A bin lifter has two forks, each a trough of rollers made as a left and a right half joined along the fork's centre line. Design the left half; we need 80 a year.

Measure from the heel end and the underside. Nineteen 50 mm rollers sit on M8 through-bolts every 80 mm. The first axle is at 15 mm, 94.4 mm high; the last at 1,455 mm, 40.2 mm high. Spacers 82 mm long stand between the fork's walls. A bin catch needs two more M8 bolts, at 1,579 mm (40 high) and 1,533 mm (43 high); its nose drops onto the fork's floor at 1,640 mm.

A cross beam is welded underneath from 320 to 380 mm. The bin, 400 kg on two forks, lies from 310 to 1,510 mm and may touch only the rollers. The tip must be under 60 mm high to enter below it. Work is outdoors.

This half carries 100 kg as a cantilever beyond the cross beam. I make it from 4 mm S235, laser-cut and folded once into an L: a 45 mm floor to the centre line and an upright wall. Its inner face is then 41 mm from the centre, half the spacer's length. A complete trough this deep and narrow would leave a normal punch no room for the second bend.

The wall falls from 110 mm at the heel to 48 mm at the tip, 1,645 mm away. It follows the axles 15 mm above their centres, so the rollers stand 10 mm proud and carry the bin alone. The depth also lies where the bending is.

The weakest section is at the first roller hole past the beam, 415 mm from the heel. There 0.49 kN·m on about 6.9 cm³ gives 70 MPa, a third of yield.

All 21 bolt holes are 8.4 mm.

The part in CadQuery (millimetres):

```python
"""Front fork left half."""

import cadquery as cq

TRACK_W = 90
TRACK_T = 4
WHEEL_SINK = 15
FIRST_ROLLER = 15
AXLE_HOLE = 8.4
LENGTH, HEEL, PITCH, ROLLERS = 1645, 110, 80, 19  # latches a bin 1,200 long
FORK_TIP = 48
CATCH_REST = 46
CATCH_R = 14 / 2
FORK_CATCH = (66, 40)  # from the tip, and over the underside
BEND_R = 5


def fork_axles():
    return [
        (s, HEEL - (HEEL - FORK_TIP) * s / LENGTH - WHEEL_SINK)
        for s in range(FIRST_ROLLER, FIRST_ROLLER + PITCH * ROLLERS, PITCH)
    ]


def catch_bolts():
    """A catch's pivot, and the bolt that its tail lies on when it is pushed flat."""
    pivot = (LENGTH - FORK_CATCH[0], FORK_CATCH[1])
    return [pivot, (pivot[0] - CATCH_REST, pivot[1] + CATCH_R - 4)]


def make_fork_half():
    wall = -TRACK_W / 2
    bend = TRACK_T + BEND_R

    # the channel is too deep for the press brake, so two halves are welded along its floor
    half = (
        cq.Workplane("XZ")
        .moveTo(0, 0)
        .lineTo(wall + bend, 0)
        .tangentArcPoint((wall, bend), relative=False)
        .lineTo(wall, HEEL)
        .lineTo(wall + TRACK_T, HEEL)
        .lineTo(wall + TRACK_T, bend)
        .tangentArcPoint((wall + bend, TRACK_T), relative=False)
        .lineTo(0, TRACK_T)
        .close()
        .extrude(-LENGTH)
    )
    slope = (
        cq.Workplane("YZ")
        .polyline([(0, HEEL), (LENGTH, FORK_TIP), (LENGTH, HEEL)])
        .close()
        .extrude(TRACK_W, both=True)
    )
    holes = (
        cq.Workplane("YZ")
        .pushPoints(fork_axles() + catch_bolts())
        .circle(AXLE_HOLE / 2)
        .extrude(-TRACK_W)
    )
    return half.cut(slope).cut(holes)


result = make_fork_half()
```
